When a robot arm overruns its swing range at full speed, a steel pin hits a buffer on the base. This part is the soft element of that buffer, and must take 26 J from either direction.

- It sits on a fixed vertical steel core, 18 mm in diameter, 119 mm from the swing axis. A cap 19.5 mm in diameter begins 12.5 mm above the flat seat.
- The striking pin is 16 mm in diameter and travels on a 112 mm radius. Its tip clears the seat by 0.5 mm.
- The core stands at 180°. The pin must not touch the soft element within ±165° of swing.
- Screw heads pass 14 mm above the seat.
- Indoor use, with some grease about.
- One per arm, 2,000 a year.

At 165° the pin's centre is about 30.9 mm from the core's, so anything up to 45 mm across stays clear. I take 42 mm. The pin then touches at 166° and has about 11 mm to travel before it meets the steel cap. Spread over that, 26 J is a mean force of 2.4 kN. At an assumed 20 MPa the ring has to give way by 1.3 cm³; a drop test must confirm it.

The material is polyurethane of 95 Shore A, which is tough and stands grease. The wall is over 12 mm thick, too thick to mould without sinks and voids, so the ring is a length sawn from tube.

It is 12.5 mm high, which fills the core up to its cap and leaves 1.5 mm under the passing screw heads. The bore is 17.5 mm, 0.5 mm under the core, so the ring grips and does not rattle. Being round, it works the same from both sides.

CAD program (CadQuery, mm):

```python
"""Swing damper ring."""

import cadquery as cq


class Damper:
    """A polyurethane ring on a capped steel core, which stands in a socket and is held by an M8 screw."""

    def __init__(self, d, h, core, spigot, socket):
        self.d = d
        self.h = h
        self.core = core
        self.spigot = spigot
        self.socket = socket


DAMPER_1 = Damper(42, 12.5, 18, 18, 6)
DAMPER_GRIP = 0.5      # a ring's bore is so much under its core


def make_swing_damper_ring():
    """A length of polyurethane tube: its wall is too thick to mould."""
    return (
        cq.Workplane("XY")
        .circle(DAMPER_1.d / 2)
        .circle((DAMPER_1.core - DAMPER_GRIP) / 2)
        .extrude(DAMPER_1.h)
    )


result = make_swing_damper_ring()
```
